This ring sits on the fixed axle of a robot's hub wheel, between the leg and the wheel's inner bearing. Datum: the leg's face, distances toward the wheel (mm).
- Axle: 17 across.
- Bearing 6003: its inner ring starts at 7.5 and is about 22.7 across. The outer ring turns and must not be touched.
- The axle's nut clamps leg, ring and bearing together with about 10 kN. The leg is aluminium.
- A lip seal 22 × 30 × 4, from 1.5 to 5.5, turns round this ring at up to 110 rpm.
- The seal is already in the wheel when the ring is pushed in, bearing end first.
- Wet plaster dust outside the seal.
- 400 a year.

The ring does two jobs: it passes the nut's force to the bearing, and the seal runs on it. A rubber lip with plaster dust under it would groove aluminium, and soft C45 steel too: that has about 200 HB, where a seal's track in grit needs about 55 HRC, and it rusts in the wet. So I make the ring from stainless X46Cr13, hardened to 55 HRC. The fine spiral left by turning can pump water and dust under the lip, so the outside is then ground to 22 mm without feed, to Ra 0.2 to 0.8 µm. Hardening can warp so thin a ring, so its bore and end faces are ground after it too.

It is 7.5 mm long. The outside is 22 mm, the seal's size, and that also keeps it on the bearing's inner ring. The bore is 17.05 mm and slides over the axle.

At the bearing end a 0.6 mm chamfer opens the seal's lip as the ring goes in. The other end has 0.3 mm, to keep more area on the soft leg.

The smallest end face is π/4 × (20.8² − 17.05²) = 111 mm², so 10 kN gives 90 MPa in the steel. Against the aluminium leg it is 76 MPa. Both are safe.

CAD program (CadQuery, mm):

```python
"""Axle sleeve."""

import cadquery as cq

lid_in = -25.5
upright_y = 43


# Stainless X46Cr13, hardened to 55 HRC, then ground; the outside without feed, to Ra 0.2 to 0.8
def make_axle_sleeve():
    """The nut clamps leg, ring and bearing 6003 against the axle's shoulder; the lip seal runs on the ring. The leg's face is at z = -43, and +z points toward the wheel."""
    return (
        cq.Workplane("XY", origin=(0, 0, -upright_y))
        .circle(11)
        .extrude(lid_in - 10 + upright_y)
        .faces("<Z")
        .edges()
        .chamfer(0.3)
        .faces(">Z")
        .edges()
        .chamfer(0.6)
        .faces(">Z")
        .workplane()
        .hole(2 * 8.525)
    )


result = make_axle_sleeve()
```
